On a folding drone propeller, each blade's pivot bolt must be held at both ends. The hub holds one end. This part holds the other.

- It lies on the hub's central post, 30 x 46 mm with a 24 mm hollow. Datum: the rotor axis, on the post's top.
- Four M5 screws pass through it at (±9, ±14), into the motor.
- Two M8 pivot bolts stand at x = ±36, with lock nuts on this side. Each presses a steel sleeve, 11.8 mm across, against the part's underside. Round the sleeve a spring washer of 22 mm bears there too.
- Each blade pulls outward with 3.4 kN, of which half comes here.
- The blades fold beneath it, so nothing may reach down past the post's top.
- It spins at 2,000 rpm in rain: balance and smooth edges matter.
- 1,200 a year.

Everything it touches lies in one plane, so a flat plate does the job. It is laser-cut from 4.76 mm 6061-T6, tumbled to round the edges, and anodised.

The outline is the same on both sides of the axis, for balance. It is 48 mm wide over the post and tapers toward ends 54 mm from the axis, which covers the spring washers.

Half of 3.4 kN is 1.7 kN at each pivot. The bolt bears on 8 x 4.76 mm, which is 45 MPa. Beside the hole about 143 mm² of plate remains, so the pull there is 12 MPa.

The pivot holes are 8.3 mm and the screw holes 5.5 mm. That play lets six fasteners enter together without reaming, and the clamping then holds the plate still.

The model, in CadQuery:

```python
"""Clamp plate."""

import cadquery as cq

HUB_BOLTS = [(u, v) for u in (-9, 9) for v in (-14, 14)]
PIVOT_R = 36
EYE_R = 20
POST_HALF = (15, 24)
CLAMP_PLATE = 4.76
CLEAR = {2: 2.4, 3: 3.4, 4: 4.5, 5: 5.5, 6: 6.6, 8: 8.2}

reach = PIVOT_R + EYE_R - 2
hub_outline = [
    (reach, -15),
    (reach, 15),
    (POST_HALF[0], POST_HALF[1]),
    (-POST_HALF[0], POST_HALF[1]),
    (-reach, 15),
    (-reach, -15),
    (-POST_HALF[0], -POST_HALF[1]),
    (POST_HALF[0], -POST_HALF[1]),
]

plate = (
    cq.Workplane("XY")
    .polyline(hub_outline)
    .close()
    .extrude(CLAMP_PLATE)
    .edges("|Z and (<X or >X)")
    .fillet(12)
    .edges("|Z and (<Y or >Y)")
    .fillet(4)
)

result = (
    plate.faces(">Z")
    .workplane(origin=(0, 0, 0))
    .pushPoints(HUB_BOLTS)
    .hole(CLEAR[5])
    .faces(">Z")
    .workplane(origin=(0, 0, 0))
    .pushPoints([(side * PIVOT_R, 0) for side in (1, -1)])
    .hole(CLEAR[8] + 0.1)
)
```
